- Drive wheel of a 0.6 kg classroom robot. It carries a bought silicone O-ring, 69.4 × 3.1 when free, which must run at 80 mm outside diameter.
- Datum: the O-ring's middle plane on the shaft's axis, z outward from the robot, mm.
- Shaft: 5.92 across with two flats 4.8 apart, from z -5.3 to its end at z 1.2. An M2.5 × 8 screw with a 5 mm head enters the end; the thread is 7 deep.
- Behind the wheel are a fixed bearing nose, 11.4 across, ending at z -5.7, and the body's wall at z -7.3.
- Children twist it with 0.4 N m and lean on it with 50 N. It may be dropped from a desk.
- It must be cheap to make and to tool up for.
- 20,000 a year.

A groove for the O-ring would normally need slides. Here two rows of 25 lugs hold the ring from either side, and they are staggered. Gaps of about 1.2 mm between the rows' lugs let the mould's parting line step from one row to the other, so two plain halves form the wheel in ABS.

The rim is 74 mm across, which stretches the ring by 74 / 69.4 - 1 = 6.6% and makes it grip. The lugs reach a radius of 38.9 mm, 1.1 mm below the tread, so they stay off the paper.

A dished web joins rim and hub, with six spokes outside and twelve low ribs inside. The hub's socket is 4.9 mm across the flats at its floor and 6.3 mm deep, and carries the twist. The screw clamps a 2 mm floor against the shaft's end. The hub ends 0.6 mm short of the bearing nose.

CAD program (CadQuery, mm):

```python
"""Wheel."""

import math
import cadquery as cq

TYRE_Y, TYRE_R, CORD = 73.3, 40, 3
WHEEL_IN, WHEEL_OUT, WHEEL_RIM = 4, 6, 2.3  # the rim's two ends, from the tyre's plane; its thickness
LUGS, LUG, LUG_LENGTHS = 25, (1.9, 2.2), (2.8, 4)  # in each row; height and width; in the outer and the inner row
HUB_FLOOR, SPOKES = 1.2, 6
SHAFT_D = 6
FLATS = 4.8
FLATS_FROM = 68


def ring(body, count, start=0):
    return cq.Workplane("XY").polarArray(0, start, 360, count).eachpoint(lambda loc: body.val().moved(loc))


def make_wheel():
    """z is outward, from the tyre's plane. The rows of lugs are staggered, so that two mould halves form them."""
    rim, band, shoulder = TYRE_R - CORD, CORD / 2, FLATS_FROM + 0.2 - TYRE_Y
    inner = rim - WHEEL_RIM
    section = (
        cq.Sketch()
        .polygon([(0, shoulder), (5.3, shoulder), (5.5, -0.8), (9, -0.8), (inner - 0.2, WHEEL_OUT - 3.8), (inner, -WHEEL_IN), (rim - 0.05, -WHEEL_IN), (rim, -band), (rim, band),
                  (rim - 0.1, WHEEL_OUT), (inner + 0.1, WHEEL_OUT), (inner - 0.3, WHEEL_OUT - 1), (8, 2), (7.6, WHEEL_OUT - 1), (6.2, WHEEL_OUT - 1), (5.8, HUB_FLOOR + 2), (0, HUB_FLOOR + 2),
                  (0, shoulder)])
        .vertices(cq.selectors.NearestToPointSelector((inner - 0.2, WHEEL_OUT - 3.8, 0)))
        .fillet(1.2)
        .reset()
        .vertices(cq.selectors.NearestToPointSelector((rim, WHEEL_OUT, 0)))
        .fillet(0.7)
        .reset()
    )
    wheel = cq.Workplane("XZ").placeSketch(section).revolve(360, (0, 0, 0), (0, 1, 0))

    for way, length, start in zip((1, -1), LUG_LENGTHS, (180 / LUGS, 0)):
        root, tip = [
            cq.Sketch()
            .rect(LUG[0] + 0.8 - less, length - less)
            .vertices()
            .fillet(0.5)
            .reset()
            .moved(cq.Location(cq.Vector(rim + LUG[0] / 2 - 0.4, 0, way * z)))
            for z, less in ((band, 0), (band + LUG[1], 0.16))
        ]
        lug = cq.Workplane("XY").placeSketch(root, tip).loft(ruled=True)
        wheel = wheel.union(ring(lug, LUGS, start))

    # spokes outside, and low ribs inside
    spoke = (
        cq.Workplane("XZ")
        .polyline([(7, 1.4), (inner - 2, WHEEL_OUT - 2), (inner - 2, WHEEL_OUT - 0.9), (7, WHEEL_OUT - 1.6)])
        .close()
        .extrude(0.7, both=True)
    )
    rib = (
        cq.Workplane("XZ")
        .polyline([(4.6, -2), (inner - 3, WHEEL_OUT - 4.3), (inner - 3, WHEEL_OUT - 3.2), (4.6, 0)])
        .close()
        .extrude(0.55, both=True)
    )
    wheel = wheel.union(ring(spoke, SPOKES)).union(ring(rib, 2 * SPOKES, 90 / SPOKES))

    # socket for the shaft's flats
    draft = (HUB_FLOOR - shoulder) * math.tan(math.radians(0.55))
    floor, mouth = [
        cq.Sketch()
        .circle(SHAFT_D / 2 + wider)
        .rect(FLATS + 0.1 + 2 * wider, 2 * SHAFT_D, mode="i")
        .moved(cq.Location(cq.Vector(0, 0, z)))
        for z, wider in ((HUB_FLOOR, 0), (shoulder, draft))
    ]
    socket = cq.Workplane("XY").placeSketch(floor, mouth).loft(ruled=True)
    return wheel.cut(socket).cut(cq.Workplane("XY").cylinder(12, 1.4))


result = make_wheel()
```
